The cap closes the top of a delivery robot and frames its touch screen. The top is a disc centred 28 mm ahead of the robot's middle at height 1,062 mm, sloping 11° down to the front. In that plane, from its centre: a display 236 × 156 mm at y −7, its frame 4 mm down; a post 20 mm thick at y 90; and a bridge 18 mm down with M4 threads on 258 × 110 mm. A round bezel, 356 × 3 mm, lies flush over a 1 mm sheet, and its four 8 mm magnets reach 11 mm down at the M4 points. Behind the disc, 184 mm behind the robot's middle at height 1,056, a stop button (22.3 mm hole) and two push buttons (16.2 mm, 40 mm to each side) face 55° back from vertical. The body's shoulder below is an oval, 462 mm from front to back and 423 mm across where it turns in under the cap, and ends at 1,005. A speaker sits behind the front. Drinks get spilt. 1,500 a year.

The shape runs from an oval foot to a round top, so I mould it in PC-ABS, drawn square to the disc. The walls are about 3 mm, but thin to 2.2 mm round the wells and to 1.8 mm at the sides, just under the rim.

The recess is 4 mm deep and 357 mm across, for bezel and sheet. The disc slopes forward, so spilt liquid gathers at the front rim; two notches there, 5 mm wide, let it out.

Four wells, 9.5 mm across, go down to the bridge with 3 mm floors. The cap is screwed down through them, and the steel screw heads, 4 mm high, end where the magnets do, so they also hold the bezel. The display's opening has 1.5 mm of play all round, the post's 1 mm.

The buttons get a flat of their own behind the disc. Their holes cross the pull and are drilled afterwards. The foot stands at 1,006.6 mm, clear of the shoulder, with a slit 270 mm wide at the front for sound. Most inside corners are rounded.

The model, in FreeCAD:

```python
"""Head cap. The origin is the disc's centre; z is square to the disc, and -y points to the front."""

import math
import FreeCAD as App
import Part
from FreeCAD import Vector

HALF_LENGTH = 250
FRONT_ARC, CORNER_ARC = (290, 26), (170, 62)
FULL_ARC = (170, 78.5)
SEAM_HEADING = 89  # at the middle of each side, where the front and rear arcs meet
WALL = 3
DRAFT = 1
CORNER_R, BOSS_R, RIB_R = WALL / 2, 1, 0.6  # inside corners: between walls, at the wells, and round the recess's floor
HEAD_Z = 1006
SHOULDER_IN = 22
DISC_AT, DISC_TILT, DISC_R, BEZEL_R, BEZEL_T = (0, -28, 1062), 11, 183, 178, 3
CREASE_Z, CREASE_IN, CREASE_Y, CREASE_TILT = 1016, 35, -9, 1.3
CREASE_ROUND = (0.06, 0.02)  # shares of the faces under and over the crease that its round takes up, about R2 at the sides
CAP_FOOT, SLIT_HALF, SLIT_H = HEAD_Z + 0.6, 135, 3
SCREEN_Y = -7
DISPLAY = (236, 156, 14)
CAP_SCREWS = (258, 110)
MEMBRANE_T = 1
DRAIN_X, DRAIN_W = 30, 5  # what is spilt under the bezel runs out through two notches in the rim
CONSOLE_W, CONSOLE_AT, CONSOLE_TILT, BUTTON_X = 124, (0, 184, 1056), 55, 40
BUTTON_HOLES = [(0, 22.3), (BUTTON_X, 16.2), (-BUTTON_X, 16.2)]
SIGN_Y = 90
SPACER_D = 20
CLEAR = {3: 3.4, 4: 4.5, 5: 5.5, 6: 6.6, 8: 9}  # clearance holes
SIDES = (1, -1)


def sin(a):
    return math.sin(math.radians(a))


def cos(a):
    return math.cos(math.radians(a))


def grid(w, h, x=0, y=0):
    return [(x + i * w / 2, y + j * h / 2) for i in SIDES for j in SIDES]


def up(z):
    return App.Placement(Vector(0, 0, z), App.Rotation())


def rectangle(w, h, z, radius=0):
    """A rectangular wire round the z axis, with sharp or round corners."""
    x, y = w / 2 - radius, h / 2 - radius
    turns = ((x, y, 0), (-x, y, 90), (-x, -y, 180), (x, -y, 270))
    if not radius:
        points = [Vector(i, j, z) for i, j, _ in turns]
        return Part.makePolygon(points + points[:1])
    corners = [[Vector(i + radius * cos(t), j + radius * sin(t), z) for t in (a, a + 45, a + 90)] for i, j, a in turns]
    edges = []
    for corner, following in zip(corners, corners[1:] + corners[:1]):
        edges.append(Part.Arc(*corner).toShape())
        edges.append(Part.LineSegment(corner[2], following[0]).toShape())
    return Part.Wire(edges)


def pad(place, points, size, height, taper=0, radius=0):
    """Round (size is a diameter) or rectangular bosses, pockets or holes, grown from a plane."""
    grow = -height * math.tan(math.radians(taper))
    if not isinstance(size, tuple):
        if taper:
            shape = Part.makeCone(size / 2, size / 2 + grow, height)
        else:
            shape = Part.makeCylinder(size / 2, height)
    elif taper:
        w, h = size
        top = rectangle(w + 2 * grow, h + 2 * grow, height, radius + grow if radius else 0)
        shape = Part.makeLoft([rectangle(w, h, 0, radius), top], True, True)
    else:
        shape = Part.Face(rectangle(*size, 0, radius)).extrude(Vector(0, 0, height))
    return [shape.transformed((place * App.Placement(Vector(x, y, 0), App.Rotation())).toMatrix()) for x, y in points]


def blend(part, radius, where=lambda middle: True):
    """Rounds the inside corners of the part, where its faces turn by 15 degrees or more."""
    sides = {}
    for face in part.Faces:
        for edge in face.Edges:
            t = edge.getParameterByLength(edge.Length / 2)
            middle = edge.valueAt(t)
            if where(middle):
                along = edge.tangentAt(t) * (-1 if edge.Orientation == "Reversed" else 1)
                normal = face.normalAt(*face.Surface.parameter(middle))
                normal.normalize()
                sides.setdefault(edge.hashCode(), []).append((edge, along, normal))
    corners = []
    for side in sides.values():
        edge, along, normal = side[0]
        if side[-1][2].cross(normal).dot(along) > sin(15):
            corners.append(edge)
    return part.makeFillet(radius, corners)


def plan_arcs(corner):
    """The front right quarter of the plan: centre, radius and headings of each arc."""
    x, y, start, arcs = 0, -HALF_LENGTH, 0, []
    for r, end in (FRONT_ARC, *corner, (None, SEAM_HEADING)):
        r = r or -y / (cos(start) - cos(end))
        cx, cy = x - r * sin(start), y + r * cos(start)
        arcs.append((cx, cy, r, start, end))
        x, y, start = cx + r * sin(end), cy - r * cos(end), end
    return arcs


def plan_points(inset=0, corner=(CORNER_ARC, FULL_ARC)):
    """Start, middle and end of every arc round the plan."""
    quarter = []
    for cx, cy, r, start, end in plan_arcs(corner):
        r -= inset
        end = math.degrees(math.acos(cy / r)) if end == SEAM_HEADING else end
        start = start or -end
        quarter.append([(cx + r * sin(a), cy - r * cos(a)) for a in (start, (start + end) / 2, end)])
    right = quarter + [[(x, -y) for x, y in arc[::-1]] for arc in quarter[:0:-1]]
    return right + [[(-x, -y) for x, y in arc] for arc in right]


def arc_wire(arcs):
    return Part.Wire([Part.Arc(*arc).toShape() for arc in arcs])


def plan(place, inset=0, corner=(CORNER_ARC, FULL_ARC)):
    return arc_wire([[place.multVec(Vector(x, y, 0)) for x, y in arc] for arc in plan_points(inset, corner)])


def stack(*runs):
    """One solid through runs of sections: two sections are joined straight, more by a smooth loft."""
    faces = [Part.Face(runs[0][0]), Part.Face(runs[-1][-1])]
    for run in runs:
        faces += Part.makeLoft(run, False, len(run) == 2, False, 8).Faces
    skin = Part.makeCompound(faces)
    skin.sewShape()
    return Part.Solid(skin.Shells[0])


DISC = App.Placement(Vector(*DISC_AT), App.Rotation(Vector(1, 0, 0), DISC_TILT))
CONSOLE = App.Placement(Vector(*CONSOLE_AT), App.Rotation(Vector(1, 0, 0), -CONSOLE_TILT))
ON_CAP = DISC.inverse()
CAP_CONSOLE = ON_CAP * CONSOLE
RECESS = BEZEL_T + MEMBRANE_T
BRIDGE_TOP = -RECESS - DISPLAY[2]


def circle_like_plan(r, z):
    turns = [(math.atan2(a[1], a[0]), math.atan2(c[1], c[0])) for a, _, c in plan_points(HALF_LENGTH - DISC_R)]
    arcs = [(a, a + (b - a) % math.tau / 2, b) for a, b in turns]
    return arc_wire([[Vector(r * math.cos(t), r * math.sin(t), z) for t in arc] for arc in arcs])


def between(first, second, share):
    """The section that lies this share of the way from one section to the next."""
    def along(edge, t):
        return edge.valueAt(edge.FirstParameter + t * (edge.LastParameter - edge.FirstParameter))

    return arc_wire([[along(a, t) * (1 - share) + along(b, t) * share for t in (0, 0.5, 1)] for a, b in zip(first.Edges, second.Edges)])


def cap_crease(depth):
    tilt = App.Placement(Vector(0, CREASE_Y, CREASE_Z - 0.6 * depth), App.Rotation(Vector(1, 0, 0), CREASE_TILT))
    return plan(ON_CAP * tilt, CREASE_IN + depth)


def cap_form(depth):
    crease = cap_crease(depth)
    if depth:
        foot = plan(ON_CAP * up(HEAD_Z - 1), SHOULDER_IN - 1 + 1.5 * depth)
        form = stack([foot, crease], [crease, circle_like_plan(DISC_R + 2.5 - depth, -RECESS / 2 - depth)])
    else:
        brim_at, brim_in = ON_CAP * up(HEAD_Z + 2), SHOULDER_IN + 0.6
        brim, top = plan(brim_at, brim_in), circle_like_plan(DISC_R, 0)
        below, above = between(crease, brim, CREASE_ROUND[0]), between(crease, top, CREASE_ROUND[1])
        form = stack([brim, below], [below, between(crease, between(below, above, 0.5), 0.5), above], [above, top])
        # the foot's corners are single cones
        foot = [plan(ON_CAP * up(CAP_FOOT), SHOULDER_IN, (FULL_ARC,)), plan(brim_at, brim_in, (FULL_ARC,))]
        form = form.fuse(Part.makeLoft(foot, True, True))
    middle = CAP_CONSOLE.Base
    # flat for the buttons
    console = pad(up(middle.z - 54), [(0, middle.y - 22)], (CONSOLE_W - 2 * depth, 74 - 2 * depth), 80 - depth, taper=3, radius=10 - depth)[0]
    console = console.cut(pad(CAP_CONSOLE * up(-depth), [(0, 0)], (400, 400), 200)[0])
    console = console.cut(pad(ON_CAP * up(HEAD_Z + 3 - depth - 200), [(0, 0)], (600, 600), 200)[0])
    form = form.fuse(console)
    form = form.cut(pad(up(-RECESS - depth), [(0, 0)], 2 * BEZEL_R + 1 + 0.4 * depth, 10, taper=-30 if depth else -DRAFT))
    return form.cut(pad(up(BRIDGE_TOP + WALL - depth), grid(*CAP_SCREWS), 9.5 + 1.4 * depth, 20, taper=-2))


def cap_moulding():
    cap = cap_form(0).cut(cap_form(WALL))
    crease = cap_crease(WALL)
    cap = blend(cap, RIB_R, lambda p: abs(p.z + RECESS) < 0.1 and math.hypot(p.x, p.y) < BEZEL_R + 1)
    cap = blend(cap, BOSS_R, lambda p: math.hypot(p.x, p.y) < BEZEL_R + WALL)
    cap = blend(cap, CORNER_R, lambda p: crease.distToShape(Part.Vertex(p))[0] > 0.1)
    cap = cap.cut(pad(up(-RECESS + MEMBRANE_T / 2), [(s * DRAIN_X, -DISC_R) for s in SIDES], (DRAIN_W, 24), 10, taper=-3))
    cap = cap.cut(pad(up(-10), [(0, SCREEN_Y)], (DISPLAY[0] + 3, DISPLAY[1] + 3), 20, radius=4))
    cap = cap.cut(pad(up(-10), [(0, SIGN_Y)], SPACER_D + 2, 20))
    cap = cap.cut(pad(up(-30), grid(*CAP_SCREWS), CLEAR[4], 30))
    slit = ON_CAP * up(HEAD_Z - 1)
    return cap.cut(pad(slit, [(0, -HALF_LENGTH + 30)], (2 * SLIT_HALF, 110), SLIT_H + 1))  # for the speaker


cap = cap_moulding()
for x, d in BUTTON_HOLES:
    cap = cap.cut(pad(CAP_CONSOLE * up(-6), [(x, 0)], d, 10))

result = cap
Part.show(result)
```
